- Holds a 6 kg wire feeder behind a welding robot's elbow, on top of two upright steel cheeks.
- Datum: midway between the cheeks, at the front end of their level tops.
- Cheeks: 6 mm thick, inner faces at ±34 mm, tops running from 0 to 252 mm. Ahead of 0 they step up 43 mm.
- Feeder: covers ±98 mm, from 11 to 260 mm, and is 217 mm tall, with its mass centre about 120 mm up. It is screwed from below, four M6 at ±78 mm, 34 and 234 mm along.
- Two lines rise into the feeder's floor between the cheeks: an 18 mm power cable 106 mm along on the centreline, and a 6 mm gas hose 84 mm along, 15 mm to one side.
- The arm stops hard; allow five times the feeder's weight.
- Make 400 a year. Spatter falls on it.

The feeder's screws lie 38 mm outside the cheeks, so the shelf has to carry its edges as short cantilevers. Five times 6 kg is about 300 N, 150 N a side: 150 x 38 = 5,700 N·mm on a plate 252 mm long and 6 mm thick, or under 4 MPa. A sideways stop is worse: 300 N at the mass centre, 120 mm up, is 36,000 N·mm, which the screws, 156 mm apart, pass on as 230 N a side. With 30 N of plain weight that makes 260 x 38 = 9,900 N·mm, or under 7 MPa, still little for S235. Thinner sheet would carry it too, but 6 mm matches the cheeks and stays flat when welded to them.

At 188 x 252 mm the plate covers the screws and stays 4 mm inside the feeder's sides, so no side edge sticks out to catch a hose. It starts 4 mm along, clear of the cheeks' step.

One window, 56 x 154 mm, lets both lines through with room to move and for the fitter's fingers. Its long sides stay 6 mm inside the cheeks, which leaves a ledge for the inner welds. Its 16 mm corners are wider than the cable's 9 mm radius, and tumbling blunts the cut edges, so they don't chafe it.

It is a flat laser-cut piece of S235, tumbled, then welded and painted with the cheeks.

CAD program (FreeCAD, mm):

```python
"""Feeder shelf. Its underside lies at z = 0, on the cheeks' tops, and y runs backward along them; the brief's datum is at x = 70, y = 166."""

import FreeCAD as App
import Part
from FreeCAD import Vector


def grid(us, vs):
    return [(u, v) for u in us for v in vs]


CLEARANCE = {3: 3.4, 4: 4.5, 5: 5.5, 6: 6.6, 8: 9, 10: 11, 12: 13.5, 16: 17.5}
BRACKET_THICK = 6
SHELF = (-24, 164, 170, 422, 8)
SHELF_WINDOW = (42, 98, 226, 380, 16)
FEEDER_SCREWS = grid((-8, 148), (200, 400))


def plate(corners, thickness, holes=()):
    """A flat piece with sets of holes (diameter, points)."""
    u0, u1, v0, v1, radius = corners
    piece = Part.makeBox(u1 - u0, v1 - v0, thickness, Vector(u0, v0, 0))
    upright = [e for e in piece.Edges if e.BoundBox.ZLength > thickness / 2]
    piece = piece.makeFillet(radius, upright)
    for d, points in holes:
        for u, v in points:
            piece = piece.cut(Part.makeCylinder(d / 2, thickness + 2, Vector(u, v, -1)))
    return piece


shelf = plate(SHELF, BRACKET_THICK, [(CLEARANCE[6], FEEDER_SCREWS)])
shelf = shelf.cut(plate(SHELF_WINDOW, BRACKET_THICK))

result = shelf
Part.show(result)
```
